Where a servo motor's power lead enters the housing, a small hood must cover the opening and hold the lead. Origin on the housing's flat, x toward the mounting flange, y across.

- Opening 11 (y) x 4.2, centred at x = -6.4. An earth screw at (-0.3, 0) with its lug and looped core needs 11.5 of height.
- M3 threads at (1, 11) and (1, -11).
- Rubber gasket 1 mm thick, to be squeezed by 20% and no more.
- Lead: 8 mm, leaving toward +x. It carries a U-shaped slide-in grommet with a 9.8 wide neck, and a crimped hexagon 10.5 across flats, 2.5 long.
- Pull, push and twist on the lead must not reach the cores.
- The hood goes on after the lead is wired.
- Room: y within ±22, x from -12.5, height 20.
- Splashes, warm motor; 30,000 yearly.

Because the lead is already wired, everything that holds it opens at the foot, and the hood drops over it. Moulded PA6-GF30 gives that shape in one piece and stands the motor's warmth. It is 21 x 28 and 14 high with 1.6 walls.

The grommet sits in a slot in the front wall. Behind it two pairs of ribs, 8.2 apart, pass the sheath but not the crimp, whose pocket is 2.7 long: that stops pull and push. The pocket's cheeks stand 10.6 apart at the roof, against 10.5 flats, so the hexagon cannot turn.

A screw bearing on rubber would keep squeezing it. So a collar 0.8 high stands under each 3 mm ear and meets the housing, leaving the 1 mm gasket at 0.8. The slot's flanks lean 3°, so that the mould's halves can shut on each other there.

CAD program (CadQuery, mm):

```python
"""Power outlet. Its foot is z = 0, which stands 0.8 above the housing's flat; the collars reach down to the flat at z = -0.8."""

import math
import cadquery as cq

MOULD_DRAFT = 0.6
SHUT_OFF = 3  # the lean of edges along which a mould's halves shut on each other
M3_CLEAR = 3.4
GASKET_GAP = 0.8
POWER_COLLAR = 5.4
POWER_OUTLET = (21, 28, 14, 1.6, 3, 3)
POWER_SCREWS = [(1, 11), (1, -11)]
OUTLET_FILLET = 0.7
POWER_LEAD = 8
GROMMET_WALL = 0.9
GROMMET_LIP = 0.8
GROMMET_RIM = 0.5
CRIMP_WALL, CRIMP_L, CRIMP_RIB, CRIMP_PLAY = 1.25, 2.5, 1.2, 0.1  # a hexagon crimp lies between two cheeks and two pairs of ribs
POWER_RECESS = 6.6


def tan(degrees):
    return math.tan(math.radians(degrees))


def rounded(length, width, radius):
    return cq.Sketch().rect(length, width).vertices().fillet(radius)


def outlet_body(sizes, screws, recess, inset):
    """An outlet's block on z = 0 with a recess over each screw's ear; with its wall as inset, the room inside."""
    length, width, height, wall, ear, slope = sizes
    foot = rounded(length - 2 * inset, width - 2 * inset, 2.5 - inset)
    top = rounded(length - 2 * inset - 2 * height * tan(1), width - 2 * inset - 2 * height * tan(slope), 2.5 - inset)
    body = (
        cq.Workplane("XY")
        .placeSketch(foot, top.moved(cq.Location(cq.Vector(0, 0, height - inset))))
        .loft(ruled=True)
    )
    if not inset:
        body = body.faces(">Z").edges().fillet(0.8)
    depth = height - (-1 if inset else ear)
    across = recess + 2 * inset
    narrow = across - 2 * depth * tan(1)
    for x, y in screws:
        slot = (
            cq.Workplane("XY", origin=(x, y + math.copysign(5, y), height))
            .slot2D(across + 10, across, 90)
            .workplane(offset=-depth)
            .slot2D(narrow + 10, narrow, 90)
            .loft(ruled=True)
        )
        body = body.cut(slot)
    if inset:
        body = body.faces(">Z").edges().fillet(OUTLET_FILLET)
    return body


def crimp_seat(wall):
    """From an outlet's mouth inward: where the first ribs, the crimp's pocket and the second ribs begin, and where those end."""
    first = wall + GROMMET_LIP + 0.4
    return [first, first + CRIMP_RIB, first + CRIMP_RIB + CRIMP_L + 2 * CRIMP_PLAY, first + 2 * CRIMP_RIB + CRIMP_L + 2 * CRIMP_PLAY]


def u_slot(half, mouth, depth):
    """A slot round a lead that widens toward the outlet's foot."""
    drop = mouth[2]
    x, y = half * math.cos(math.radians(SHUT_OFF)), half * math.sin(math.radians(SHUT_OFF))
    foot = x + (y + drop) * tan(SHUT_OFF)
    return (
        cq.Workplane("YZ", origin=mouth)
        .moveTo(foot, -drop)
        .lineTo(x, y)
        .threePointArc((0, half), (-x, y))
        .lineTo(-foot, -drop)
        .close()
        .extrude(-depth)
    )


def outlet_room(sizes, screws, recess, mouth, lead):
    """The inside, with the grommet's slot and the crimp's seat. Both are open to the foot, so the outlet goes over a finished lead."""
    height, wall = sizes[2:4]
    free, flat, lip = lead / 2 + 0.1, lead / 2 + CRIMP_WALL + CRIMP_PLAY / 2, lead / 2 + GROMMET_WALL + GROMMET_RIM + 0.25
    first, pocket, second, end = crimp_seat(wall)

    def cheek(t):
        """A cheek's outline with its sides moved in by t."""
        return [
            (lip + t, -1 - t),
            (lip + t, -first - t),
            (free + t, -first - t),
            (free + t, -pocket + t),
            (flat + t, -pocket + t),
            (flat + t, -second - t),
            (free + t, -second - t),
            (free + t, -end + t),
            (flat + wall - t, -end + t),
            (flat + wall - t, -1 - t),
        ]

    roof = cq.Plane(origin=(mouth[0], mouth[1], height - wall), xDir=(0, 1, 0), normal=(0, 0, -1))
    cheeks = (
        cq.Workplane(roof)
        .polyline(cheek(0))
        .close()
        .workplane(offset=height - wall)
        .polyline(cheek((height - wall) * tan(MOULD_DRAFT)))
        .close()
        .loft(ruled=True)
        .mirror("XZ", union=True)
    )
    return (
        outlet_body(sizes, screws, recess, wall)
        .cut(cheeks)
        .union(u_slot(lead / 2 + GROMMET_WALL, mouth, first))
    )


POWER_MOUTH = (POWER_OUTLET[0] / 2, 0, 6.4)

hood = outlet_body(POWER_OUTLET, POWER_SCREWS, POWER_RECESS, 0).cut(
    outlet_room(POWER_OUTLET, POWER_SCREWS, POWER_RECESS, POWER_MOUTH, POWER_LEAD)
)

result = (
    hood.copyWorkplane(cq.Workplane("XY", origin=(0, 0, -GASKET_GAP)))
    .pushPoints(POWER_SCREWS)
    .circle(POWER_COLLAR / 2)
    .extrude(GASKET_GAP)
    .pushPoints(POWER_SCREWS)
    .circle(M3_CLEAR / 2)
    .cutThruAll()
)
```
